- Insulates the rear half of a stator's slots, forms its coil heads and carries a joint board. Datum: stack's end face, shaft axis; mm.
- Stack 31 long; eight poles with necks 3.8 wide; slots from radius 14.6 to 19 along each pole; slot openings 1.7; slot corners rounded to 0.25.
- Coils wound in place: 0.4 wire, 2.7 thick.
- Board: 0.8 thick, underside at 3.8; 1.3 holes at radius 18.9, at ±22.5°, ±67.5° and ±112.5° from the lead exit. It must stay fixed.
- Four winding ends wait at the outer edge until soldered, two beside the 45° poles nearest the exit and two beside the 90° poles. Over each the board has a notch, 1 wide and open to its edge, 5.3 aside of the pole's middle: toward the exit at the 45° poles, away from it at the 90° poles.
- The same moulding serves the front end, where crossing wire needs an anchor at every slot.
- Cap: octagonal room 38.6 across flats, hub 27.2 diameter.
- Warm from 11 W of winding loss.
- 50,000 a year at this end.

One moulding in glass-filled nylon can line the slots, shape the coils and hold the board.

Its legs reach 15.3 mm into the 31 mm stack, just short of the middle. They taper from 1.24 mm at the root to 0.95 mm at the tip, with 0.55° of draft on each face, and start with 0.05 mm of play to the steel. Their outer corners are rounded to 0.25 mm, as the slots' are: sharp ones would foul the steel by 0.03 mm at the root, where neck meets yoke. A 0.9 mm flange covers the end face under the coils. The coil heads rise to 0.9 + 2.7 = 3.6 mm, so the rim is 3.8 mm high and holds the board clear of them. A wall on each pole shoe keeps the wire out of the bore.

Eight posts of 1.2 mm stand at the slots. Six pass through the board and are heat-staked to 1.9 mm heads; the other two serve only at the front end. Four vees in the rim narrow from 1.2 to 0.3 mm, so a 0.4 mm wire wedges in them until it is soldered.

The part in CadQuery (millimetres):

```python
"""Rear insulator. The same moulding, with the posts that carry the board staked over it."""

import math
import cadquery as cq

LEAD_IN = 0.3
BORE_D = 26
POLES = 8
POLE_TEETH = 6
STATOR_PITCH = 6.9  # degrees from tooth to tooth
TOOTH_W = 0.68
NECK_W = 3.8
SHOE_X = 14.6  # where the neck meets the shoe
SHOE_TIP_R = 14.2
YOKE_X = 19
SLOT_R = 0.25  # in the slots' corners, and on the legs' outer corners to suit
POLE_ANGLE = 360 / POLES
SHOE_ANGLE = (POLE_TEETH - 1) * STATOR_PITCH / 2 + math.degrees(TOOTH_W / BORE_D)
LINER_T = 0.95
LINER_L = 15.3
LINER_PLAY = 0.05  # at the root of the tapered legs
PLASTIC_DRAFT = 0.55
LINER_TAPER = LINER_L * math.tan(math.radians(PLASTIC_DRAFT))
LINER_ROOT = LINER_PLAY + LINER_T + 2 * LINER_TAPER  # from the steel to the winding
NEEDLE_GAP = 2
FLANGE_T = 0.9
FLANGE_BORE_D = 27.6
RIM_AF = 38
RIM_T = 1
RIM_H = 3.8
GUARD_T = 1.1
GUARD_SHOULDER = 1.2
POST_R = 18.9
POST_BOSS_W = 1.8
POST_D = 1.2
POST_H = 1.55
STAKE_D = 1.9
STAKE_H = 0.3
CLEAT_W = 1.2  # vees in the rim, where the winder wedges the start and the finish of each phase
CLEAT_FLOOR_W = 0.3
CLEAT_DEPTH = 1
BOARD_T = 0.8
BOARD_ANGLE = 122  # to each side of the lead exit
WIRE_NOTCH = (17.7, 5.3)  # open to the board's edge, over each vee: out along a pole, and aside
COIL_ENDS = ((45, -1), (90, 1), (-45, 1), (-90, -1))  # pole and side of each vee, and of the board's notch over it
SLOT_ANGLES = [POLE_ANGLE * (k + 0.5) for k in range(POLES)]


def polar(r, angle):
    return r * math.cos(math.radians(angle)), r * math.sin(math.radians(angle))


BOARD_POSTS = [polar(POST_R, a) for a in SLOT_ANGLES if min(a, 360 - a) < BOARD_ANGLE]


def slope(angle):
    return math.tan(math.radians(angle))


def beside_pole(pole, side, out, aside):
    """A point that lies so far out along a pole, and so far to one side of it."""
    (x, y), (dx, dy) = polar(out, pole), polar(aside, pole + 90 * side)
    return x + dx, y + dy


def octagon(across_flats):
    corner_r = across_flats / 2 / math.cos(math.radians(POLE_ANGLE / 2))
    return [polar(corner_r, a) for a in SLOT_ANGLES]


def across_slot(points):
    """Points beside the first pole, mirrored to the next pole and in reverse order."""
    return [polar(math.hypot(x, y), POLE_ANGLE - math.degrees(math.atan2(y, x))) for x, y in reversed(points)]


def slot_side(inset, gap):
    """One side of a winding slot, inset from the steel: shoe (from gap beside the slot's middle), neck and yoke."""
    neck, tip = cq.Vector(SHOE_X, NECK_W / 2), cq.Vector(*polar(SHOE_TIP_R, SHOE_ANGLE))
    along = (tip - neck).normalized()
    start = neck + cq.Vector(along.y, -along.x) * inset
    corner = start + along * ((NECK_W / 2 + inset - start.y) / along.y)
    aside = cq.Vector(*polar(1, POLE_ANGLE / 2 - 90))
    lip = start + along * ((gap - start.dot(aside)) / along.dot(aside))
    yoke = YOKE_X - inset
    return [(lip.x, lip.y), (corner.x, corner.y), (yoke, corner.y), (yoke, yoke * slope(POLE_ANGLE / 2))]


def flat_section(z, points):
    return cq.Wire.makePolygon([cq.Vector(x, y, z) for x, y in points], close=True)


def liner_section(z, outer, inner, gap):
    """The C-shaped lining of one slot, between two insets from the steel, with its outer corners rounded as the slot's are."""
    back, face = ([*side, *across_slot(side[:-1])] for side in (slot_side(outer, gap), slot_side(inner, gap)))
    section = flat_section(z, [*back, *reversed(face)])
    corners = [v for v in section.Vertices() if min(math.dist((v.X, v.Y), corner) for corner in back[1:-1]) < 1e-4]
    return section.fillet2D(SLOT_R, corners)


def guard_section(z, taper, gap):
    """The wall on a pole's shoe that keeps the coil out of the bore."""
    outer, inner = slot_side(LINER_ROOT - taper, gap)[:2], slot_side(LINER_ROOT - GUARD_T + taper, gap)[:2]
    half = [outer[1], outer[0], inner[0], (outer[1][0] - GUARD_T + 2 * taper, inner[1][1])]
    return flat_section(z, [*half, *[(x, -y) for x, y in reversed(half)]])


def around(shape, r=0, start_angle=0):
    """Copies of a shape, one for each pole."""
    return cq.Workplane("XY").polarArray(r, start_angle, 360, POLES).eachpoint(lambda loc: shape.moved(loc))


def insulator_moulding():
    gap, wall_h = NEEDLE_GAP / 2, RIM_H - FLANGE_T
    taper = wall_h * slope(PLASTIC_DRAFT)
    side = slot_side(LINER_ROOT, gap)
    mouth = cq.Vector(*side[0]) - cq.Vector(*polar(2 * GUARD_T, POLE_ANGLE / 2))
    side = [(mouth.x, mouth.y), *side]
    window = cq.Workplane("XY").polyline([*side, *across_slot(side[:-1])]).close().extrude(FLANGE_T)
    liner = cq.Solid.makeLoft(
        [
            liner_section(0, LINER_PLAY, LINER_ROOT, gap),
            liner_section(-LINER_L, LINER_PLAY + LINER_TAPER, LINER_ROOT - LINER_TAPER, gap + LINER_TAPER),
        ],
        True,
    )
    guard = cq.Solid.makeLoft(
        [guard_section(FLANGE_T, 0, gap), guard_section(RIM_H, taper, gap + GUARD_SHOULDER)], True
    )
    post = (
        cq.Workplane("XY")
        .moveTo(RIM_T, -POST_BOSS_W / 2)
        .lineTo(RIM_T, POST_BOSS_W / 2)
        .lineTo(0, POST_BOSS_W / 2)
        .threePointArc((-POST_BOSS_W / 2, 0), (0, -POST_BOSS_W / 2))
        .close()
        .extrude(RIM_H, taper=PLASTIC_DRAFT)
        .union(cq.Workplane("XY").circle(POST_D / 2).extrude(RIM_H + POST_H))
        .faces(">Z")
        .edges()
        .chamfer(LEAD_IN / 2)
    )
    flange = (
        cq.Workplane("XY")
        .polyline(octagon(RIM_AF))
        .close()
        .extrude(FLANGE_T)
        .cut(cq.Workplane("XY").circle(FLANGE_BORE_D / 2).extrude(FLANGE_T))
        .cut(around(window.val()))
    )
    # the rim's wall thins upwards from both sides
    rim_outside, rim_inside = (
        cq.Solid.makeLoft(
            [flat_section(FLANGE_T, octagon(af)), flat_section(RIM_H, octagon(top_af))], True
        )
        for af, top_af in (
            (RIM_AF, RIM_AF - 2 * taper),
            (RIM_AF - 2 * RIM_T, RIM_AF - 2 * RIM_T + 2 * taper),
        )
    )
    rim = cq.Workplane(obj=rim_outside).cut(cq.Workplane(obj=rim_inside))
    insulator = (
        flange.union(rim)
        .union(around(liner))
        .union(around(guard))
        .union(around(post.val(), POST_R, POLE_ANGLE / 2))
    )
    for pole, side in COIL_ENDS:
        plane = cq.Plane(
            origin=(*beside_pole(pole, side, *WIRE_NOTCH), RIM_H),
            xDir=(*polar(1, pole + 90), 0),
            normal=(*polar(1, pole), 0),
        )
        cleat = (
            cq.Workplane(plane)
            .polyline([
                (-CLEAT_FLOOR_W / 2, -CLEAT_DEPTH),
                (CLEAT_FLOOR_W / 2, -CLEAT_DEPTH),
                (CLEAT_W / 2, 0),
                (-CLEAT_W / 2, 0),
            ])
            .close()
            .extrude(2 * RIM_T)
        )
        insulator = insulator.cut(cleat)
    return insulator


board_top = cq.Plane(origin=(0, 0, RIM_H + BOARD_T))
insulator = (
    insulator_moulding()
    .cut(cq.Workplane(board_top).pushPoints(BOARD_POSTS).circle(POST_D).extrude(POST_H))
    .union(cq.Workplane(board_top).pushPoints(BOARD_POSTS).circle(STAKE_D / 2).extrude(STAKE_H))
)

result = insulator
```
